- A bright, light-catching whip for a toy rover. It plugs into a frame ball and may carry a dish.
- Datum: the mouth of the ball's hole. The ball has 20 mm radius, a 2 mm wall and 7 mm holes.
- Dish: 7 g, 24 mm deep, with an 8.6 mm hole in a flat floor 1.5 mm thick. It is put on from the tip's side and must stay on. The whip should show well beyond its lip.
- On the radar head it turns at 390 rpm, where the dish pulls with 0.3 N.
- Pushed in by a child with at most 25 N; holds at least 15 N.
- Children will bend it and fall on it: no sharp end, and it should come out before it breaks.
- 180,000 a year.

It has to spring, survive bending and catch the light, so I mould it in translucent polycarbonate, in a mould parted along its length.

Two barbed prongs snap behind the ball's wall. They hang on loops cupped to the ball, which steady the whip and give fingers a hold. A flat 13 mm saddle on the loops seats the dish. Above it is a groove 1.6 mm high for the 1.5 mm floor, under a square ledge 9.5 mm across. The slot between the prongs runs on past the ledge, so the ledge springs inward as the dish goes over it.

The whip tapers from 3.2 to 1.8 mm and ends 50 mm up in a 4 mm ball, blunt and some 20 mm beyond the dish's lip. I expect the plug to rock out at about 0.25 N m, or 5 N at the tip. That puts 55 MPa in the whip, 21 mm below its tip, just under the yield of polycarbonate.

The model, in FreeCAD:

```python
"""Antenna."""

import math

import FreeCAD as App
import Part
from FreeCAD import Vector

DRAFT = 1
LEAD_IN = 0.4
PLAY = 0.2  # between mouldings that locate each other
BALL_R, BALL_WALL = 20, 2
HOLE_D = 7
HOLE_CHAMFER = 0.3
SEAT = math.sqrt(BALL_R**2 - (HOLE_D / 2 + HOLE_CHAMFER) ** 2)  # from a ball's centre to a hole's outer edge
GRIP = SEAT - math.sqrt((BALL_R - BALL_WALL) ** 2 - (HOLE_D / 2) ** 2)  # length of a hole
NECK_D, BARB_LAND = 6.9, 0.4
BARB_R, BARB_ANGLE = 3.2, 45  # a barb is rounder than the hole, so that its back slides on its middle and no corner locks
BARB_PRELOAD = 0.35  # the prongs stay sprung by this much, and their backs draw the loops tight on the ball
SHALLOW_BARB = 0.8  # the antenna's barb: its prongs are short and stiff
TIP_D, TIP_GAP, TIP_L, TIP_T = 6, 4, 5.5, 5.6
LOOP_W, LOOP_H, LOOP_T, LOOP_R, LOOP_HEEL_R, LOOP_WALL, LOOP_SLOT = 18, 5.2, 7, 2.4, 0.8, 2, 13
LOOP_TOP = BALL_R + LOOP_H - SEAT  # from the plug's shoulder
SLOT_W = 2
ROD_D = 9.5
COLLAR_D = 14
DISH_WALL = 1.5
DISH_HOLE_D = 8.6  # the dish snaps under a square ledge above the antenna's loops
LEDGE_LEAN = 5  # above the ledge each prong has the radius of the dish's hole and leans in, so that it springs and the hole isn't stretched
TRIM_SHANK, TRIM_CONE, TRIM_SLOT, TRIM_BALL_D = 9.5, 17, 12.5, 4
SADDLE_D = 13  # the flat on the loops that a dish sits on
WHIP_ROOT_D = 3.2
WHIP_TIP_D = 1.8
ANTENNA_L = 50

BALL = Vector(0, 0, -SEAT)  # the ball's centre


def turned(points):
    """A round feature, from the (radius, height) corners of its half section."""
    corners = [Vector(r, 0, z) for r, z in points]
    section = Part.Face(Part.makePolygon(corners + corners[:1]))
    return section.revolve(Vector(0, 0, 0), Vector(0, 0, 1), 360)


def polar(centre, radius, angle):
    """A point on the XZ plane, at an angle in radians from X."""
    return centre + Vector(radius * math.cos(angle), 0, radius * math.sin(angle))


def flipped(point):
    """The point's twin across the YZ plane."""
    return Vector(-point.x, point.y, point.z)


def outline(*pieces):
    """A wire from pieces of two points (lines) or three points (arcs)."""
    return Part.Wire([(Part.Arc(*p) if len(p) == 3 else Part.LineSegment(*p)).toShape() for p in pieces])


def drafted(section, depth, taper):
    """A section on the XZ plane, extruded by depth each way. It narrows by taper away from the plane."""
    offset = -depth * math.tan(math.radians(taper))
    wires = []
    for y, grow in ((-depth, offset), (0, 0), (depth, offset)):
        wire = section(grow)
        wire.translate(Vector(0, y, 0))
        wires.append(wire)
    return Part.makeLoft(wires, True, True)


def prongs(barb, angle=BARB_ANGLE, width=TIP_T):
    """A plug's two prongs: shoulder on z = 0, tips toward -z, barbs along X. Their backs lean by angle from the axis."""
    tip, reach, slope = GRIP + TIP_L, NECK_D / 2 + barb + 0.02, math.tan(math.radians(angle))
    start, crest = GRIP - (BARB_PRELOAD + LEAD_IN) / slope, GRIP + (barb - BARB_PRELOAD) / slope
    circles = []
    for x, z in ((-LEAD_IN, -start), (barb, -crest), (barb, -tip - 1)):
        circles.append(Part.Wire(Part.makeCircle(BARB_R, Vector(NECK_D / 2 - BARB_R + x, 0, z))))
    prong = Part.makeLoft(circles, True, True)
    prong = prong.fuse(Part.makeCylinder(NECK_D / 2, 2 * tip + 1, Vector(0, 0, -tip - 0.5)))
    prong = prong.common(turned([(0, LOOP_WALL), (reach, LOOP_WALL), (reach, -crest - BARB_LAND), (TIP_D / 2, -tip), (0, -tip)]))
    prong = prong.common(Part.makeBox(LOOP_W, width, 4 * tip, Vector(SLOT_W / 4, -width / 2, -2 * tip)))
    return [prong, prong.mirror(Vector(0, 0, 0), Vector(1, 0, 0))]


def loop_section(offset):
    """The loops, which follow the ball and are flat across the hole's mouth."""
    outer, side = BALL_R + LOOP_H, LOOP_W / 2
    # upper corner
    lean = math.acos((side - LOOP_R) / (outer - LOOP_R))
    centre, radius = polar(BALL, outer - LOOP_R, lean), LOOP_R + offset
    a, b, c = [polar(centre, radius, t) for t in (lean, lean / 2, 0)]
    # heel
    lean = math.acos((side - LOOP_HEEL_R) / (BALL_R + LOOP_HEEL_R))
    centre, radius = polar(BALL, BALL_R + LOOP_HEEL_R, lean), LOOP_HEEL_R + offset
    d, e, f = [polar(centre, radius, t) for t in (0, (lean - math.pi) / 2, lean - math.pi)]
    # ball, up to the hole's mouth
    mouth = math.asin((SEAT - offset) / (BALL_R - offset))
    g, h = [polar(BALL, BALL_R - offset, t) for t in ((lean + mouth) / 2, mouth)]
    top = polar(BALL, outer + offset, math.pi / 2)
    return outline(
        (flipped(a), top, a), (a, b, c), (c, d), (d, e, f), (f, g, h),
        (h, flipped(h)),
        (flipped(h), flipped(g), flipped(f)), (flipped(f), flipped(e), flipped(d)),
        (flipped(d), flipped(c)), (flipped(c), flipped(b), flipped(a)),
    )


def looped_plug(barb):
    """The prongs on their loops, which lie along X and follow the ball."""
    return drafted(loop_section, LOOP_T / 2, DRAFT).multiFuse(prongs(barb))


def slot_section(depth, offset):
    """The slot that parts the prongs. It widens toward the tips, which leaves them room to close."""
    tip, root = GRIP + TIP_L + LEAD_IN, SLOT_W / 2
    run = TIP_GAP / 2 - root
    flank = math.hypot(run, tip)
    a = Vector(root + (offset * flank + run * (tip + offset)) / tip, 0, -tip - offset)
    b = Vector(root + offset, 0, offset * (flank - tip) / run)
    fillet = 0.8 * root
    centre = Vector(root - fillet, 0, depth - fillet)
    c, d, e = [polar(centre, fillet + offset, t) for t in (0, math.pi / 4, math.pi / 2)]
    return outline(
        (flipped(a), a), (a, b), (b, c), (c, d, e), (e, flipped(e)),
        (flipped(e), flipped(d), flipped(c)), (flipped(c), flipped(b)), (flipped(b), flipped(a)),
    )


def loop_slot_section(offset):
    """The curved slot that opens the loops."""
    middle, gap = BALL_R + LOOP_H / 2, LOOP_H - 2 * LOOP_WALL
    spread = math.asin((LOOP_SLOT - gap) / 2 / middle)
    end, half = math.pi / 2 - spread, gap / 2 + offset
    a = polar(BALL, middle + half, end)
    b = polar(polar(BALL, middle, end), half, -spread)
    c = polar(BALL, middle - half, end)
    top, bottom = polar(BALL, middle + half, math.pi / 2), polar(BALL, middle - half, math.pi / 2)
    return outline((flipped(a), top, a), (a, b, c), (c, bottom, flipped(c)), (flipped(c), flipped(b), flipped(a)))


def plug_slots(depth):
    """The cross-shaped slot that parts the prongs and opens the loops, narrowest at the parting plane."""
    slot = drafted(lambda offset: slot_section(depth, offset), COLLAR_D / 2, -DRAFT)
    return slot.fuse(drafted(loop_slot_section, ROD_D / 2, -DRAFT))


def shank_section(z, offset):
    """The shank above the ledge: as wide as the rod, with the radius of the dish's hole."""
    x, r = (ROD_D - DISH_HOLE_D) / 2, DISH_HOLE_D / 2 + offset
    a, b, c = Vector(x, -r, z), Vector(x + r, 0, z), Vector(x, r, z)
    return outline((a, b, c), (c, flipped(c)), (flipped(c), flipped(b), flipped(a)), (flipped(a), a))


length = ANTENNA_L

root, ledge, groove = LOOP_TOP - LOOP_WALL / 2, LOOP_TOP + DISH_WALL + PLAY / 2, (DISH_HOLE_D - PLAY / 2) / 2
plug, slots = looped_plug(barb=SHALLOW_BARB), plug_slots(TRIM_SLOT)

lean_in = (TRIM_CONE - ledge) * math.tan(math.radians(LEDGE_LEAN))
whip = Part.makeLoft([shank_section(ledge, 0), shank_section(TRIM_CONE, -lean_in)], True, True)
whip = whip.cut(turned([(ROD_D / 2, TRIM_SHANK), (ROD_D / 2, TRIM_CONE), (WHIP_ROOT_D / 2, TRIM_CONE)]))
whip = whip.fuse(turned([(0, root), (SADDLE_D / 2, root), (SADDLE_D / 2, LOOP_TOP), (groove, LOOP_TOP), (groove, ledge),
                         (WHIP_ROOT_D / 2, TRIM_CONE), (WHIP_TIP_D / 2, length), (0, length)]))
whip = whip.common(Part.makeBox(LOOP_W, LOOP_T, 4 * length, Vector(-LOOP_W / 2, -LOOP_T / 2, -2 * length)))
whip = whip.fuse(Part.makeSphere(TRIM_BALL_D / 2, Vector(0, 0, length)))
whip = whip.fuse(plug).removeSplitter()
whip = whip.cut(slots)

result = whip.removeSplitter()
Part.show(result)
```
